- Holds a round angle-sensor board square to a motor shaft and central over the magnet on its end.
- Datum: rear face of the motor's end shield, z = 0, on the shaft axis.
- Shield: a machined boss, 19.0 mm diameter and 1.1 mm high, true to the bearing.
- Board: 30 mm diameter, 1 mm thick, underside at z = 9.6. It has two 1.55 mm centring holes at (0, ±13.2).
- Three M2 screws pass through board and spacer into the shield, on a 24.4 mm circle at 0°, 130° and 240°.
- Inside, a hub of 11 mm diameter turns between z = 1.6 and 7.6.
- Outside, two arcs of a ring stand on the shield; their bore is 33 mm, narrowing to 32.4 mm at the foot.
- Up to 115 °C; no load but the screws' clamping.
- 50,000 a year.

The sensor must sit true to the shaft, but a moulded bore varies more than a machined boss. So the bore is 19.15 mm, loose on the boss, and six small ribs stand in it, each 0.04 mm tight. They crush on fitting and centre the part as long as the moulded bore comes out less than 0.08 mm over its size and less than 0.15 mm under it.

PBT-GF30 softens somewhat at 115 °C but stays stiff enough for this light clamping. The body is a ring 32.2 mm across at the foot, with a wall of 1.7 mm narrowing to 1.4 mm by 1° of draft. It clears both the hub and the outer ring.

Three bosses of 4.8 mm carry the screws' clamping straight down to the shield. Their holes are 2.3 mm at the top and open toward the foot, so the core pins draw. Two posts end in 1.5 mm pegs, 0.9 mm high, which enter the board's holes with 0.05 mm of play and stay below its far face.

The model, in build123d:

```python
"""Encoder spacer."""

import math
from build123d import *

HOUSING_L = 47.5
LEAD_IN = 0.3
SHIELD_T = 3.2
SHIELD_BACK_Z = HOUSING_L + SHIELD_T
BOSS_D = 19
CLEAR_M2 = 2.3
BOARD_Z = 60.3
BOARD_PCD = 24.4
BOARD_ANGLES = (0, 130, 240)  # unequal, so that spacer and board fit one way only
BOARD_SCREWS = [(BOARD_PCD / 2 * math.cos(math.radians(a)), BOARD_PCD / 2 * math.sin(math.radians(a))) for a in BOARD_ANGLES]
PEGS = [(0, 13.2), (0, -13.2)]
PEG_D = 1.5
PEG_H = 0.9
PEG_POST_D = 2.6
SPACER_D, SPACER_BORE, SPACER_FLOOR, SPACER_BOSS_D = 32.2, 28.8, 1.1, 4.8
SPACER_PLAY, CRUSH_R, CRUSH = 0.15, 1, 0.04  # six ribs centre the spacer on the shield's machined boss; the board's screws hold it


def turned(points):
    """A half section of (radius, z) points, to be revolved about z."""
    with BuildSketch(Plane.XZ) as section:
        Polygon(*points, align=None)
    return section.sketch


h, bore = BOARD_Z - SHIELD_BACK_Z, (BOSS_D + SPACER_PLAY) / 2
lean = h * math.tan(math.radians(1))
with BuildPart() as spacer:
    revolve(turned([(bore + LEAD_IN, 0), (SPACER_D / 2, 0), (SPACER_D / 2 - lean, h), (SPACER_BORE / 2 + lean, h),
                    (SPACER_BORE / 2, SPACER_FLOOR), (bore, SPACER_FLOOR), (bore, LEAD_IN)]), Axis.Z)
    with Locations((0, 0, LEAD_IN)), PolarLocations(BOSS_D / 2 - CRUSH + CRUSH_R, 6, 30):
        Cylinder(CRUSH_R, SPACER_FLOOR - LEAD_IN, align=(Align.CENTER, Align.CENTER, Align.MIN))
    with BuildSketch():
        for x, y in BOARD_SCREWS:
            SlotCenterPoint((x * 1.04, y * 1.04), (x, y), SPACER_BOSS_D)
        for x, y in PEGS:
            SlotCenterPoint((x * 1.04, y * 1.04), (x, y), PEG_POST_D)
    extrude(amount=h, taper=1)
    with Locations(*[(x, y, h) for x, y in PEGS]):
        Cylinder(PEG_D / 2, PEG_H, align=(Align.CENTER, Align.CENTER, Align.MIN))
    chamfer(spacer.edges().group_by(Axis.Z)[-1], LEAD_IN)
    with Locations(*BOARD_SCREWS):
        Cone(CLEAR_M2 / 2 + lean / 1.5, CLEAR_M2 / 2, h, align=(Align.CENTER, Align.CENTER, Align.MIN), mode=Mode.SUBTRACT)

result = spacer.part
```
